- Rain cover over the steering motor and controller at each corner of a field robot. It has to lift straight off for service.
- Datum: steering axis, at the top of the floor of the body below; x away from the robot, z up.
- Body: back wall's outer face at x −62.5, up to z 245; side walls' outer faces at y ±107, their top edges sloping from x −42, z 225 down to x 100, z 32. Each side has two M4 rivet nuts, at x −42, z 195 and x 69, z 53, whose heads stand 1 mm proud. The floor ends at x 100.
- Behind the back wall, a frame clamp rises to z 210, and its screw heads, from x −68 back, to z 218.
- Inside: a controller with its front at x 88, up to z 177 and 125 mm wide; cables up to z 240.
- Room: 200 mm forward, 180 to each side, 340 up.
- Rain, spray, sun. 100 a year.

The body already closes the back and most of the sides, so the hood needs only a top, a front, two cheeks and a short lip at the back. It is one piece of 2 mm 5052-H32, laser-cut and folded, then tumbled and powder-coated.

It is 220 mm wide outside, so its cheeks rest on the rivet nuts' heads. The top's underside is at z 246, clear of the body by 1 mm and of the cables by 6. The back lip hangs 27 mm down, over the wall's edge, and ends 11 mm above the frame clamp and 3 mm above its screw heads.

The front leans out by 4°. That leaves 3 mm at the controller's top edge and more below, and the front ends 3 mm ahead of the floor, so water drains there. The cheeks are cut off on a slant from the back to the front's foot, 14 mm from each screw's centre. Holes of 5.5 mm for M4 take up the folding error. The top laps over the cheeks, and sealant closes those two seams. The laps stop 6 mm short of the front and the back, which leaves an open notch 2 mm wide at each corner of the top. The sealant must fill these four as well, or rain gets in.

The model, in FreeCAD:

```python
"""Hood. A cover that sheds water and drains below. The origin is on the steering axis at the hood's top, 248 above the brief's datum.
The two seams under its top and the notches at its four corners take a bead of sealant after coating, which is left out"""

import math
import FreeCAD as App
import Part
from FreeCAD import Vector

HEIGHT = 805  # the hood's top above the ground
SHEET, BEND_R = 2, 2  # all folded covers
CLEAR = {3: 3.4, 4: 4.5, 5: 5.5, 6: 6.6, 8: 9, 10: 11}  # ISO 273 medium
HOOD_BACK, HOOD_NOSE, HOOD_Y, HOOD_H, HOOD_LEAN = -66, 88, 110, 248, 4
HOOD_LIP, HOOD_HEEL, HOOD_TOE, SEAM = 27, 45, 8, 0.2
HOOD_SCREWS = [(-42, 752), (69, 610)]  # x and height above the ground, on both sides


def rounded(points, radii):
    """A face from corner points, with a radius for each corner."""
    corners = []
    for k, (corner, radius) in enumerate(zip(points, radii)):
        a = (points[k - 1] - corner).normalize()
        b = (points[(k + 1) % len(points)] - corner).normalize()
        half = a.getAngle(b) / 2
        reach = radius / math.tan(half)
        middle = corner + (a + b).normalize() * (radius / math.sin(half) - radius)
        corners.append((corner + a * reach, middle, corner + b * reach))
    edges = []
    for k, (first, middle, last) in enumerate(corners):
        if radii[k]:
            edges.append(Part.Arc(first, middle, last).toShape())
        edges.append(Part.makeLine(last, corners[(k + 1) % len(corners)][0]))
    return Part.Face(Part.Wire(edges))


def fold(start, end, inward, outline):
    """A square flange on the edge start to end of a sheet's inner face; outline: the face that goes on from the bend."""
    along = (end - start).normalize()
    outward = along.cross(inward)
    strip = Part.Face(Part.makePolygon([start, end, end - inward * SHEET, start - inward * SHEET, start]))
    bend = strip.revolve(start + inward * BEND_R, -along, 90)
    return bend.fuse(outline.extrude(outward * SHEET))


lean, inset = math.radians(HOOD_LEAN), SHEET + BEND_R
inward, down = Vector(-math.cos(lean), 0, -math.sin(lean)), Vector(math.sin(lean), 0, -math.cos(lean))
miter = math.tan(math.radians(90 - HOOD_LEAN) / 2)
run = inset * miter  # from the nose to where its bend ends
start = Vector(HOOD_NOSE, 0, 0) + down * run + inward * SHEET
length = HOOD_H / math.cos(lean) - run
under = -SHEET - SEAM

# the folded strip: lip, top and front
y = HOOD_Y - inset
tip = Vector(HOOD_NOSE + HOOD_H * math.tan(lean), -y, -HOOD_H)
profile = [
    Vector(HOOD_BACK, -y, -HOOD_LIP),
    Vector(HOOD_BACK, -y, 0),
    Vector(HOOD_NOSE, -y, 0),
    tip,
    tip + inward * SHEET,
    Vector(HOOD_NOSE - SHEET * miter, -y, -SHEET),
    Vector(HOOD_BACK + SHEET, -y, -SHEET),
    Vector(HOOD_BACK + SHEET, -y, -HOOD_LIP),
]
strip = rounded(profile, [0, inset, inset, 0, 0, BEND_R, BEND_R, 0]).extrude(Vector(0, 2 * y, 0))

# the top laps over both cheeks
top = Part.makeBox(HOOD_NOSE - HOOD_BACK - 2 * (inset + SHEET), 2 * HOOD_Y, SHEET,
                   Vector(HOOD_BACK + inset + SHEET, -HOOD_Y, -SHEET))

edge = start + Vector(0, y, 0)
corner = edge + Vector(0, BEND_R, 0) + inward * BEND_R
cheek = [
    corner,
    corner + down * length,
    corner + down * length + inward * HOOD_TOE,
    Vector(HOOD_BACK, corner.y, -HOOD_HEEL),
    Vector(HOOD_BACK, corner.y, under),
    Vector(HOOD_NOSE - 2 * inset, corner.y, under),
]
side = fold(edge, edge + down * length, inward, rounded(cheek, [0, 0, 3, 3, 0, 0]))
part = strip.multiFuse([top, side, side.mirror(Vector(0, 0, 0), Vector(0, 1, 0))]).removeSplitter()

for x, z in HOOD_SCREWS:
    part = part.cut(Part.makeCylinder(CLEAR[5] / 2, 2 * HOOD_Y + 2, Vector(x, -HOOD_Y - 1, z - HEIGHT), Vector(0, 1, 0)))

result = part
Part.show(result)
```
